- A spindle's release piston must show two inductive switches whether the tool is clamped or released. This part is what they see.
- It sits between the foot of the piston's rod, 40 mm across with 1 mm chamfer, and the head of an M16 bolt, a hexagon of 30 mm. Datum: the foot's face with the tool clamped.
- The piston moves 12.5 mm down to release. It is free to turn.
- Switches: faces 12 mm across, range 4 mm. They look toward the axis from 55.5 mm away, one 10 mm to each side of the centre line. Their middles lie 4 and 16.5 mm below the datum.
- Load: the piston's whole force passes through, 33.9 kN at 6.9 bar on a 250 mm bore.
- Clean air under a cover, some oil mist.
- 40 a year.

Since the piston can turn, only a round target keeps its distance from the switches. A disc of 110 mm leaves 0.6 to 2.9 mm in front of each face, within the 4 mm range. The 16.3 mm hole fits the M16 bolt closely, so the disc can shift by only 0.15 mm.

The thickness of 8 mm puts its middle level with the first switch when the tool is clamped, and with the second after 12.5 mm. The idle switch is then clear of the rim by 12.5 - 4 - 6 = 2.5 mm, so at each end of the stroke just one of them sees the disc.

The disc also carries the release force. Under the bolt's head that is 33,900 / 571 = 59 N/mm², which mild steel S235 takes easily, and switches sense steel well. It is laser-cut from plate and zinc plated against rust. The bolt that it sits on holds it, so it needs no other fixing.

The model, in CadQuery:

```python
"""Switch disc, z up from its underside on the bolt's head; the brief's datum, the rod's foot, meets its top at z = 8."""

import cadquery as cq

SWITCH_DISC_D = 110
SWITCH_DISC_T = 8

result = cq.Workplane("XY").circle(SWITCH_DISC_D / 2).circle(16.3 / 2).extrude(SWITCH_DISC_T)
```
